A portable fibre splicer keeps its hand tools in a drawer in the right side of its housing. 8,000 are needed a year.

Measured from the left end of the opening's lower edge, seen from outside:
- The opening is 179 mm wide and 35 mm high.
- Support ribs lie 0.3 mm above the lower edge; an end stop, which reaches 8 mm above that edge, stands 68 mm behind the housing's face.
- Guide ribs at both ends leave 172.6 mm between them, up to 10 mm above the lower edge.
- Two ribs overhead, 34.5 mm up, keep the drawer from tipping.
- A turn button on the housing, 91 mm along, swings its tail down over the drawer's front to 24.5 mm above the lower edge. The front must be flat there.
- Tools need 150 × 55 × 28 mm.
- Gloved fingers pull it out; the pull may stand out 12 mm.

The drawer carries only hand tools, so I mould it in PC-ABS with 1.8 mm tray walls. The tray is 173 mm long at the rim and tapers 0.75° downward, which lets it leave the mould and enter between the guide ribs. Inside it measures about 169 × 64 × 32 mm.

The front is a 2.5 mm plate, 178.4 mm wide, with 0.3 mm of gap at each end of the opening. The pull is a ledge whose top lies 22 mm above the opening's lower edge, 2.5 mm under the turn button's tail. It stands out 10 mm and narrows from about 87 to 72 mm.

The mould parts at the rim and, at the front, on the level of the pull, so the plate tapers both ways from there, to need no slide. The back of its two ends, which stand 2.7 mm beyond the tray, is the exception: leaning forward above the pull, beside a tray wall that widens upward, it would lock the mould by about 0.16 mm. From the pull to the rim it therefore leans rearward, so that the lower half can form it. For that alone 0.75° would do, but the two halves also shut against each other along this slope and would wear, so I give it 3°. This makes the ends 3 mm thick at the rim. A 4 mm ledge would be thick beside 1.8 mm walls, so a pocket 2 mm deep in its top halves it and gives the fingers an edge. The inside edges at the tray's floor are rounded by half the wall.

CAD program (OpenSCAD, mm):

```openscad
/*
Drawer, in the housing's coordinates: x points out of the housing, y to the right as seen from outside, z up.

The left end of the opening's lower edge lies at y = -86, z = 8, and the drawer's front at x = 82.3.
*/

$fn = 96;
eps = 0.001;

WALL = 2.5;
DRAWER_Y = [-86, 93];
DRAWER_Z = [8, 43];
DRAWER_X = [14, 82.3];
TRAY_Y = [-83, 90];
TRAY_WALL = 1.8;
PULL_Z = 30;
END_LEAN = 0.64;  // 3 degrees, from the pull to the rim
DRAFT = 0.75;
PULL_DRAFT = 3;

front = DRAWER_X[1];
top = DRAWER_Z[1] - 0.8;
bottom = DRAWER_Z[0] + 0.3;

function grown(span, by) = [span[0] - by, span[1] + by];

// [depth, inset] of the outline along a drafted wall that ends in a fillet
function wall_profile(height, draft, fillet) =
    let (
        end = height * tan(draft),
        centre = end - fillet * tan(draft) + fillet / cos(draft),
        steps = $fn / 4
    )
    fillet == 0
        ? [[0, 0], [height, end]]
        : concat([[0, 0]], [
            for (i = [0 : steps])
                let (a = draft + (90 - draft) * i / steps)
                [height - fillet * (1 - sin(a)), centre - fillet * cos(a)]
        ]);

// Extrudes a convex outline from z[0] to z[1], narrowing by the draft; fillet rounds the edges at z[1].
module prism(z, draft, fillet = 0) {
    translate([0, 0, z[0]])
        mirror([0, 0, z[1] < z[0] ? 1 : 0])
            hull()
                for (p = wall_profile(abs(z[1] - z[0]), draft, fillet))
                    translate([0, 0, max(p[0] - eps, 0)])
                        linear_extrude(eps)
                            offset(delta = -p[1])
                                children();
}

module block(x, y, z, draft, r = 0, fillet = 0) {
    prism(z, draft, fillet)
        offset(r = r)
            offset(delta = -r)
                translate([x[0], y[0]])
                    square([x[1] - x[0], y[1] - y[0]]);
}

// Outline of the pull: r rounds the two front corners, the rear ones stay sharp.
module pull_outline(points, r) {
    hull() {
        offset(r = r)
            offset(delta = -r)
                polygon(points);
        intersection() {
            polygon(points);
            translate([0, -200])
                square([points[1][0] - r, 400]);
        }
    }
}

// Extrudes a profile drawn in x and z across the whole width.
module across() {
    rotate([90, 0, 0])
        linear_extrude(200, center = true)
            children();
}

module room() {
    block([DRAWER_X[0] + TRAY_WALL, front - WALL], grown(TRAY_Y, -TRAY_WALL),
          [top + 1, bottom + TRAY_WALL], DRAFT, 1.7, TRAY_WALL / 2);
}

module pocket() {
    prism([PULL_Z + eps, PULL_Z - 2], PULL_DRAFT, TRAY_WALL / 2)
        pull_outline([[front, -42.5], [front + 8.2, -36.8], [front + 8.2, 32.8], [front, 38.5]], 2.5);
}

module tray() {
    difference() {
        block([DRAWER_X[0], front + 5], TRAY_Y, [top, bottom], DRAFT, 1.7 + TRAY_WALL, 1.5 * TRAY_WALL);
        translate([front - 1, -200, -200])
            cube([20, 400, 400]);
    }
}

module plate() {
    for (z = [top + 0.5, bottom])
        block([front - WALL, front], grown(DRAWER_Y, -0.3), [PULL_Z, z], DRAFT);
    // above the pull, the back of the plate's ends leans rearward, so that the lower mould half can form it
    intersection() {
        block([front - 2 * WALL, front], grown(DRAWER_Y, -0.3), [PULL_Z, top], DRAFT);
        across()
            polygon([
                [front - WALL, PULL_Z], [front - 1, PULL_Z],
                [front - 1, top], [front - WALL - END_LEAN, top]
            ]);
    }
}

// The pull, with a fillet between its underside and the plate.
module pull() {
    r = TRAY_WALL / 2;
    underside = PULL_Z - 4;
    centre = [front - (4 + r) * tan(DRAFT) + r / cos(DRAFT), underside - r];
    steps = $fn / 4;
    arc = [
        for (i = [0 : steps])
            let (a = 90 + (90 - DRAFT) * i / steps)
            centre + r * [cos(a), sin(a)]
    ];

    intersection() {
        prism([PULL_Z, underside - r], PULL_DRAFT)
            pull_outline([[front - 1, -46], [front + 10, -38], [front + 10, 34], [front - 1, 42]], 4);
        across()
            polygon(concat(
                [[front + 20, underside]],
                arc,
                [[front - 2, arc[steps][1]], [front - 2, PULL_Z + 1], [front + 20, PULL_Z + 1]]
            ));
    }
}

module drawer() {
    tray();
    plate();
    pull();
}

difference() {
    drawer();
    room();
    pocket();
}
```
